- Connects a frame tube to a guide eye below it; the eye slides along a drive bar.
- Frame tube: 20 mm outside. Eye: a ring of 32 mm outside and 18 mm length. Their axes are parallel and 82 mm apart, and the post stands square between them.
- Both joints are permanent, and the whole frame is electroplated afterwards.
- Worst load, from a stall: an estimated 600 N at the eye, up to 17° off the post's axis, along the frame tube.
- Two per machine, 3,000 a year.

The post takes mostly end load, plus a side force of 600 × sin 17° = 175 N at the eye. Over the 72 mm up to the frame tube that makes 12.6 N m. A 16 × 2 mm tube has 275 mm³, so it sees 46 MPa in bending, and plain S235 will do.

At 16 mm across the post stays within the eye's 18 mm length, so the weld can run all the way round.

It is sawn from tube, and both ends are coped in a jig: one to 20 mm diameter for the frame tube, one to 32 mm for the eye. The copes set the 82 mm spacing before welding and leave no gap to fill.

Welded at both ends, the post would be a closed cavity. A 3 mm hole near mid-length would let gas out during welding, but it wouldn't drain the plating bath: through one small hole no air gets in as the liquid tries to leave, and what stays behind seeps out later and attacks the finish. So the post has two 3 mm holes, one 10 mm from the frame tube and one 10 mm from the eye, on the two opposite sides that face along the frame tube. The frame is lifted out of the bath with the frame tube upright: one hole then lies underneath and drains the post, while air enters at the other. Bending at the hole near the frame tube is 175 N × 62 mm / 275 mm³ = 39 MPa, so even a threefold peak at its edge stays well below the 235 MPa of S235.

The part in CadQuery (millimetres):

```python
"""Calf post."""

import cadquery as cq

TUBE_D = 20
POST_DROP = 82
POST_D = 16
POST_WALL = 2
VENT_D = 3
VENT_IN = 10  # from the frame tube and from the eye
EYE_D = 32
POST_X = (5, POST_DROP - 12)

post = (
    cq.Workplane("YZ", origin=(POST_X[0], 0, 0))
    .circle(POST_D / 2)
    .circle(POST_D / 2 - POST_WALL)
    .extrude(POST_X[1] - POST_X[0])
)
post = post.cut(cq.Workplane("XY").circle(TUBE_D / 2).extrude(POST_D, both=True))
post = post.cut(cq.Workplane("XY").center(POST_DROP, 0).circle(EYE_D / 2).extrude(POST_D, both=True))
for x, depth in ((TUBE_D / 2 + VENT_IN, POST_D), (POST_DROP - EYE_D / 2 - VENT_IN, -POST_D)):  # vent and drain, on opposite sides
    post = post.cut(cq.Workplane("XY").center(x, 0).circle(VENT_D / 2).extrude(depth))

result = post
```
